- The sole on which a walking toy pushes itself along: it must grip hard floors and be quiet. One under each hind paw, 200,000 a year.
- Datum: the hip axis, in the leg's middle plane; y back, z up. The floor is at z -63 when the dog stands, with the leg about 2 degrees off upright, its paw forward.
- The paw's hard underside is a ball surface of 70 mm radius, lowest at y 3, z -61.5.
- The paw's flanks slope inward by 22 degrees toward the floor. At z -60.5 the outline is 21.6 wide and 34 long; the sole should carry that slope on.
- Inside the paw are two 2.4 mm pins at y -4 and 10, z -55.9. Half of each stands on either shell, and the halves end 0.2 apart at the middle plane. Their 3.2 mm shoulders leave 2.5 between them. The slot there is 2.7 wide and 26.4 long.
- Each sole carries up to half of a 0.4 kg dog and pushes with about 1 N.
- A child will pick at its edge.

Grip and quiet call for a soft material, and TPE runs on the same presses as hard plastics. Glue on TPE is unreliable and children pick at edges, so the sole is held mechanically.

A web, 2.4 thick at its top and 26 long, rises from the sole into the paw. Two 2.5 holes go over the paw's pins, and the closing leg traps it. The web's top corners are cut off at 45 degrees. A slide in the mould forms the holes.

The top is hollowed to the paw's 70 mm radius. The sole is therefore about 1.4 thick in the middle and thicker toward its rim, where a child pulls and where it wears. The hollow also keeps it from creeping sideways as the paw pushes.

Underneath it is flat, cut to the floor's angle as the dog stands, so the whole face grips then. The flanks carry on the 22 degree slope. It is symmetrical about its middle plane, so one tool serves left and right.

The model, in build123d:

```python
"""Paw tread."""

import math
from build123d import *

DRAFT = 0.6
FAR = 70  # where a rib ends unless told
SIDE = Plane.YZ  # sketches in (y, z); an offset is x
PLAN = Plane.XY
HIND_PAW_ROW, HIND_PAW_FLARE = (-60.5, -10.8, 10.8, -13.4, 20.6, 2.3, 4), 22  # the bevel round the sole
SHOULDER = (0, 74)  # at the foot of its stroke
HIP = (76, 63)
HIND_LEG_X = 38
THROW, FORE_ARM, HIND_ARM, ROD_LONG = 3, 15, 14, 78
DRIVE_Z = SHOULDER[1] - FORE_ARM + THROW
CRANK = (SHOULDER[0], DRIVE_Z)
CRANK_TURN = math.degrees(math.atan2(HIP[1] + HIND_ARM - DRIVE_Z, HIP[0] - CRANK[0]))  # square to the rods: both hind paws stand flat
HIND_SOLE = 61.5
HIND_CROWN = (3, 70)
TREAD_WEB = (3, -55.9, 14, 26)
WEB_T, WEB_PIN_D = 2.4, 2.4


def on_row(row, angle):
    """The point of a row's outline at that angle."""
    place, x0, x1, y0, y1, full, mid = row
    c, s = math.cos(math.radians(angle)), math.sin(math.radians(angle))
    r = (abs(c) ** full + abs(s) ** full) ** (-1 / full)
    return Vector(r * c * (x1 if c > 0 else -x0), mid + r * s * (y1 - mid if s > 0 else mid - y0), place)


def polygon(corners, radius=0):
    face = Face(Wire.make_polygon([Vector(*c) for c in corners]))
    face = face.fillet_2d(radius, face.vertices()) if radius else face
    return face if face.normal_at().Z > 0 else -face


def oblong(u0, u1, v0, v1, radius=0):
    return polygon([(u0, v0), (u1, v0), (u1, v1), (u0, v1)], radius)


def curved(points, corners=()):
    """A face inside a spline: closed on itself, or by straight lines over the corners."""
    edges = [Edge.make_spline([Vector(*p) for p in points], periodic=not corners)]
    way = [points[-1], *corners, points[0]] if corners else []
    face = Face(Wire(edges + [Edge.make_line(a, b) for a, b in zip(way, way[1:])]))
    return face if face.normal_at().Z > 0 else -face


def grown(points, by):
    """An anticlockwise outline, moved outward."""
    ways = [(Vector(*b) - Vector(*a)).normalized() for a, b in zip([points[-1], *points], [*points[1:], points[0]])]
    return [(u + by * way.Y, v - by * way.X) for (u, v), way in zip(points, ways)]


def prism(plane, face, start, end, draft=0):
    """The face drawn out between two offsets of the plane; with draft it grows toward the end."""
    face, way = plane.offset(start) * face, plane.z_dir * (end - start)
    if not draft:
        return Solid.extrude(face, way)
    outline = face.outer_wire()
    wider = outline.offset_2d(way.length * math.tan(math.radians(draft)), kind=Kind.INTERSECTION)
    return Solid.make_loft([outline, wider.translate(way)], ruled=True)


def post(plane, at, d, start, end, draft=DRAFT):
    """A round post or hole: d across at the start, and growing by the draft toward the end."""
    foot = Plane(plane.from_local_coords((*at, start)), x_dir=plane.y_dir.rotate(Axis((0, 0, 0), plane.z_dir), 20), z_dir=plane.z_dir * (end - start))
    long = abs(end - start)
    return Solid.make_cone(d / 2, d / 2 + long * math.tan(math.radians(draft)), long, foot) if draft else Solid.make_cylinder(d / 2, long, foot)


def rib(plane, u0, u1, v0, v1, start=0, end=FAR):
    """A rib with its free edge at the start; it runs into the wall."""
    return prism(plane, oblong(u0, u1, v0, v1), start, end, DRAFT)


def hind_sole(inset):
    """All under a hind leg's crowned shells."""
    y, radius = HIND_CROWN
    ball = Pos(0, y, radius - HIND_SOLE) * Rot(0, -90, 0) * Solid.make_sphere(radius - inset)
    return prism(PLAN, oblong(-22, 22, y - 30, y + 30), 12 - HIND_SOLE, -20 - HIND_SOLE) - ball


def floor_under(leg):
    """The floor under the pivot of a leg that stands, in the leg's own axes."""
    return Plane(leg.inverse() * Pos(leg.position.X, leg.position.Y, 0))


def web_pins(web):
    y, z, pitch, _ = web
    return [(y - pitch / 2, z), (y + pitch / 2, z)]


def paw_web(web, foot):
    """The web by which a pad or tread hangs between the leg's shells."""
    y, z, pitch, long = web
    top = z + WEB_PIN_D + 0.4
    with BuildPart() as tongue:
        add(rib(PLAN, -WEB_T / 2, WEB_T / 2, y - long / 2, y + long / 2, top, foot))
        chamfer(tongue.edges().filter_by(Axis.X).group_by(Axis.Z)[-1], (long - pitch) / 2 - 1.5)
        add([post(SIDE, at, WEB_PIN_D + 0.1, -WEB_T, WEB_T, 0) for at in web_pins(web)], mode=Mode.SUBTRACT)
    return tongue.part


def hind_paw_bevel(inset):
    flare, outline = math.radians(HIND_PAW_FLARE), [tuple(on_row(HIND_PAW_ROW, a))[:2] for a in range(20, 380, 30)]
    rings = [Pos(0, 0, z) * curved(grown(outline, (z - HIND_PAW_ROW[0]) * math.tan(flare) - inset / math.cos(flare))) for z in (-66, -48)]
    return Solid.make_loft([ring.outer_wire() for ring in rings], ruled=True)


def crank_pin(side):
    turn = math.radians(CRANK_TURN)
    return CRANK[0] + side * THROW * math.sin(turn), DRIVE_Z - side * THROW * math.cos(turn)


def hip_angle(side):
    """Where the side rod holds the hind lever."""
    y, z = (a - b for a, b in zip(crank_pin(side), HIP))
    reach = math.hypot(y, z)
    return math.degrees(math.atan2(-y, z) - math.acos((reach ** 2 + HIND_ARM ** 2 - ROD_LONG ** 2) / (2 * reach * HIND_ARM)))


SIDES = (1, -1)
HIND_LEG = {s: Pos(s * HIND_LEG_X, *HIP) * Rot(hip_angle(s), 0, 0) for s in SIDES}

with BuildPart() as tread:
    add(hind_paw_bevel(0))
    split(bisect_by=floor_under(HIND_LEG[1]))
    add(hind_sole(0), mode=Mode.INTERSECT)
    add(paw_web(TREAD_WEB, -HIND_SOLE - 0.3))

result = tread.part
```
